The crossbeam bridges a gantry's two guides and carries a slide with 130 N downward, up to 94.5 mm from its middle. Heights count from the tops of the two guide carriages, y from mid-span. The carriages are centred at y = ±145, 32 mm wide, with M3 threads at ±10 mm along travel and ±12.5 mm across.

On top come a rail, 15 x 232 mm, with M3 screws every 40 mm (first at ±20), and at each end a post. The post's foot, 14.9 mm wide, pushes outward at y = ±127, and its two M3 threads are at x = ±4.5, y = ±119.2. An idler holder is screwed down at y = ±140.3 and pulled inward with 248 N, its inner face at ±128.5. Stops meet the beam 20 mm from its centreline, at height 1.5. The frame's sides begin at y = ±124 with a wall 2.5 mm thick that rises to -2.5; their outer walls stand at ±163, and their covers hang down to 7 from ±156 outward. The slide passes at 22, but within 24 mm of the beam's centreline its carriage, base and belt clamp reach down to 6.5. At a stall the belt twists the beam by 23 N m in plan. 800 a year.

The beam needs depth in the span but must be thin where it enters the sides. An extruded trough gives both: a thick floor with two walls, 23.5 mm high in all. I saw it to 322 mm and mill the walls away beyond y = ±123, which leaves a 40 mm tongue at each end. The tongue's edges meet the stops.

Each carriage seat has a shoulder at y = ±129. Both are cut in one clamping, so pushing the carriages against them sets the beam square, and the shoulders help to hold the 23 N m twist. A 4 mm relief beside each seat clears the side's wall by 1.3 mm.

With the slide at one end, that carriage takes 107 N. At its edge the tongue is 4.3 mm thick: 107 x 16 / 123 = 14 MPa.

A shallow groove seats the rail, and its ends at ±127 back the posts. Each idler holder gets a 0.7 mm deep seat whose inner edge takes the belt's pull, so the holder's screw isn't loaded sideways.

The model, in build123d:

```python
"""Crossbeam. x runs along the carriages' travel, and z counts from 23.5 mm below the carriages' tops."""

import math
from build123d import *

STROKE_Y = 185
GAP = STROKE_Y + 63  # between the sides
SIDE_W, SIDE_H = 42, 49
HALF = SIDE_W / 2
SIDE_Y = GAP / 2 + HALF
LEAD = 0.3
CLEAR = {3: 3.4, 4: 4.5}
HEAD_BORE = {3: 6, 4: 7.4}
DRILL_ANGLE = 140
SUNK_HEAD = 6.7  # countersunk M3
RAIL_W = 15
RAIL_PITCH = 40
RAIL_END = 15
Y_RAIL_L = STROKE_Y + 47
GUIDE_H = 16
CARRIAGE_W = 32
CARRIAGE_HOLES = [(a * 10, b * 12.5) for a in (-1, 1) for b in (-1, 1)]  # along, across
X_RAIL_SEAT, Y_RAIL_SEAT = 7.5, 26  # Y seat
X_CARRIAGE_TOP = X_RAIL_SEAT + GUIDE_H
SEAT_PLAY = 0.4  # rails lie against one edge of their seats
BEAM_L, BEAM_WALL_L = 2 * SIDE_Y + CARRIAGE_W, GAP - 2
BEAM_LOW, BEAM_TOP, BEAM_INSIDE = 21.3, 44.8, 25
BEAM_WALL = [(27.3, BEAM_LOW), (28, 30), (26.4, BEAM_TOP)]  # three points of the convex face
TONGUE_W, TONGUE_TOP, GUTTER_H = 40, 28.5, 26.5
BEAM_GROOVE = (4, 0.5)
ROOT_R = 2.2
SHOULDER_Y, RELIEF_W, RELIEF_H = SIDE_Y - CARRIAGE_W / 2, 4, 22.3  # each X carriage lies against a shoulder; the relief beside it clears the side's inner wall
TONGUE_SINK = 2.5
Y_SEAT_L, Y_SEAT_R = GAP + 6, 3.2
HOLDER_BACK = -16.5
HOLDER_FRONT = -0.7
HOLDER_SCREW_U = -4.7
HOLDER_SEAT, HOLDER_SEAT_W = 27.8, HOLDER_FRONT - HOLDER_BACK + SEAT_PLAY
POST_Y = GAP / 2 - 4.5
POST_SCREWS = [(-4.5, -0.3), (4.5, -0.3)]
SLIDE_X = 60
ON_BASE = (Align.CENTER, Align.CENTER, Align.MIN)


class Turned(BasePartObject):
    """A round body about z, from its half section as (diameter, z) points."""

    def __init__(self, points, mode=Mode.ADD):
        section = Face(Wire.make_polygon([(d / 2, 0, z) for d, z in points]))
        super().__init__(Solid.revolve(section, 360, Axis.Z), mode=mode)


class Bore(Turned):
    """A hole into the workplane in (diameter, depth) steps, with a lead-in and, if drilled blind, the drill's point."""

    def __init__(self, *steps, lead=LEAD, point=False):
        mouth, (last, bottom) = steps[0][0], steps[-1]
        points, top = [(0, 0)] + [(mouth + 2 * lead, 0)] * bool(lead), lead
        for d, depth in steps:
            points += [(d, -top), (d, -depth)]
            top = depth
        super().__init__(points + [(0, -bottom - point * drill_point(last))], Mode.SUBTRACT)


class Countersunk(Bore):
    def __init__(self, depth):
        super().__init__((CLEAR[3], depth), lead=(SUNK_HEAD - CLEAR[3]) / 2)


def drill_point(d):
    return d / 2 / math.tan(math.radians(DRILL_ANGLE / 2))


def facing(normal, points):
    """Workplanes at these points that look along normal."""
    return Locations(*[Plane(p, z_dir=normal).location for p in points])


def outline(corners):
    """A face through (a, b) corners; a third number rounds that corner."""
    with BuildSketch() as sketch:
        with BuildLine():
            Polyline([c[:2] for c in corners], close=True)
        make_face()
        for a, b, r in (c for c in corners if len(c) == 3):
            fillet(sketch.vertices().sort_by_distance((a, b, 0))[0], r)
    face = sketch.face()
    return face if face.normal_at().Z > 0 else -face


def symmetric(half):
    """The corners of one half and of their mirror image."""
    return half + [(-c[0], *c[1:]) for c in reversed(half)]


def rail_holes(length):
    count = round((length - 2 * RAIL_END) / RAIL_PITCH) + 1
    return [(k - (count - 1) / 2) * RAIL_PITCH for k in range(count)]


def beam_section():
    groove, sunk = BEAM_GROOVE[0] / 2, TONGUE_TOP - BEAM_GROOVE[1]
    inside = [(BEAM_INSIDE, BEAM_TOP), (BEAM_INSIDE, GUTTER_H), (TONGUE_W / 2, GUTTER_H), (TONGUE_W / 2, TONGUE_TOP), (groove + 0.5, TONGUE_TOP), (groove - 0.5, sunk)]
    with BuildSketch() as sketch:
        with BuildLine():
            ThreePointArc(BEAM_WALL)
            Polyline(BEAM_WALL[-1], *inside, (0, sunk))
            Line((0, BEAM_LOW), BEAM_WALL[0])
            mirror(about=Plane.YZ)
        make_face()
        fillet(sketch.vertices().group_by(Axis.Y)[-1] + [v for v in sketch.vertices().group_by(Axis.Y)[0] if abs(v.X) > 1], 0.4)
    return sketch.face()


def tongue_outline():
    """What is left of the crossbeam's floor at its +y end."""
    wide, end = BEAM_WALL[1][0] + 4, BEAM_WALL_L / 2
    return symmetric([(wide, 0), (wide, end), (TONGUE_W / 2, end, ROOT_R), (TONGUE_W / 2, BEAM_L / 2, 1)])


TONGUE_SCREWS = [(x, s * SIDE_Y + y) for s in (1, -1) for x, y in CARRIAGE_HOLES]
BEAM_SEAT_TAPS = [(0, y) for y in rail_holes(Y_RAIL_L)]
BEAM_POST_HOLES = [(x, s * (POST_Y + y)) for s in (1, -1) for x, y in POST_SCREWS]
HOLDER_TAPS = [(0, s * (SIDE_Y + HOLDER_SCREW_U)) for s in (1, -1)]

with BuildPart() as beam:
    with BuildSketch(Plane.XZ):
        add(beam_section())
    extrude(amount=BEAM_L / 2, both=True)
    # Each end is cut down to a tongue that lies on a carriage
    with BuildSketch():
        with PolarLocations(0, 2):
            add(outline(tongue_outline()))
    extrude(amount=SIDE_H, mode=Mode.INTERSECT)
    # The shoulders of the two carriage seats set the crossbeam square to the sides
    for start, width, level in ((SHOULDER_Y, SIDE_W, X_CARRIAGE_TOP), (BEAM_WALL_L / 2, RELIEF_W, RELIEF_H)):
        with Locations([(0, s * (start + width / 2)) for s in (1, -1)]):
            Box(SLIDE_X, width, level, align=ON_BASE, mode=Mode.SUBTRACT)
    with Locations([(x, y, TONGUE_TOP) for x, y in TONGUE_SCREWS]):
        Bore((HEAD_BORE[3], TONGUE_SINK), (CLEAR[3], TONGUE_TOP), lead=0)
    # The belt pulls each idler holder against the shoulder of its seat
    with Locations([(0, s * (SIDE_Y + HOLDER_BACK + HOLDER_SEAT_W / 2), HOLDER_SEAT) for s in (1, -1)]):
        Box(SLIDE_X, HOLDER_SEAT_W, TONGUE_TOP, align=ON_BASE, mode=Mode.SUBTRACT)
    with Locations([(x, y, HOLDER_SEAT) for x, y in HOLDER_TAPS]):
        Bore((3, HOLDER_SEAT), lead=0)
    # Seat of the Y rail and the cover posts
    with BuildSketch(Plane.XY.offset(Y_RAIL_SEAT)):
        with Locations((SEAT_PLAY / 2, 0)):
            RectangleRounded(RAIL_W + SEAT_PLAY, Y_SEAT_L, Y_SEAT_R)
    extrude(amount=TONGUE_TOP, mode=Mode.SUBTRACT)
    with Locations([(x, y, Y_RAIL_SEAT) for x, y in BEAM_SEAT_TAPS]):
        Bore((3, Y_RAIL_SEAT))
    with facing((0, 0, -1), [(x, y, BEAM_LOW) for x, y in BEAM_POST_HOLES]):
        Countersunk(TONGUE_TOP)

result = beam.part
```
